A small motor's rotor turns at 6,000 rpm in two plain bronze bearings of 2.00 mm bore and needs an axle. Along the axis from the inner floor behind the rear bearing, the bearings lie at 0 to 3 and 24.5 to 27.5 mm. Three pieces with 1.95 mm bores are pressed on: a commutator sleeve at 3.55 to 9.55 mm, an iron core at 11.15 to 18.15 mm, and a 12-tooth pinion of 6 mm pitch diameter at 29.2 to 33.2 mm. The pinion meshes between 30.1 and 32.6 mm and carries 17 N mm at stall. The rotor floats 0.25 mm either way and must not touch the floor; another gear passes at 33.8 mm. The yearly need is 200,000.

One diameter can serve everything here. At 1.97 mm the rod runs with 0.03 mm play in the bearings and sits 0.02 mm tight in the three pressed-on pieces. So there are no steps to turn: rod is cut to length, hardened and centreless ground.

I choose 420 stainless because it hardens for the bearings and doesn't rust when the oil film is thin.

The length is 32.7 mm. The front end is flush with the pinion, and the rear end stops 0.5 mm short of the floor, or 0.25 mm with the rotor fully back.

The pinion overhangs. Stall gives 17 / 3 = 5.7 N at the teeth, 6.0 N with the pressure angle, acting 3.85 mm from the bearing's face: 23 N mm / 0.75 mm³ = 31 MPa, far below what hardened steel takes.

Chamfers of 0.1 mm at both ends lead the pressed pieces on and take little from the seats.

CAD program (build123d, mm):

```python
"""Rotor shaft.

The rod is drawn forward along Z from its rear end, which lies 0.5 mm in front of the floor.
The values named _Z count from a plane 25.3 mm in front of the floor.
"""

from build123d import *

RUN = 0.03
ROTOR_PLAY = 0.5
PINION_W = 4
PINION_Z = 3.9
CAN_T = 1
NOSE_H = 3.2
BEARING_L = 3
AXLE_D, AXLE_CHAMFER = 2 - RUN, 0.1
CORE_L = 7
INSULATOR_T = 0.8
INSULATOR_HUB_L = 0.8
SLEEVE_L = 6
ROTOR_SPACER_L = 4.2
WASHER_T = 0.3
FRONT_BEARING_Z = NOSE_H - CAN_T - BEARING_L
FRONT_WASHER_Z = FRONT_BEARING_Z - ROTOR_PLAY / 2 - WASHER_T
CORE_Z = FRONT_WASHER_Z - ROTOR_SPACER_L - INSULATOR_HUB_L - INSULATOR_T - CORE_L / 2
SLEEVE_Z = CORE_Z - CORE_L / 2 - INSULATOR_T - INSULATOR_HUB_L
REAR_WASHER_Z = SLEEVE_Z - SLEEVE_L - WASHER_T
REAR_BEARING_Z = REAR_WASHER_Z - ROTOR_PLAY / 2 - BEARING_L
AXLE_Z = REAR_BEARING_Z + ROTOR_PLAY
AXLE_L = PINION_Z + PINION_W - AXLE_Z
UP = (Align.CENTER, Align.CENTER, Align.MIN)
diameter = AXLE_D
length = AXLE_L
edge = AXLE_CHAMFER

with BuildPart() as part:
    Cylinder(diameter / 2, length, align=UP)
    chamfer(part.edges().filter_by(GeomType.CIRCLE), edge)

result = part.part
```
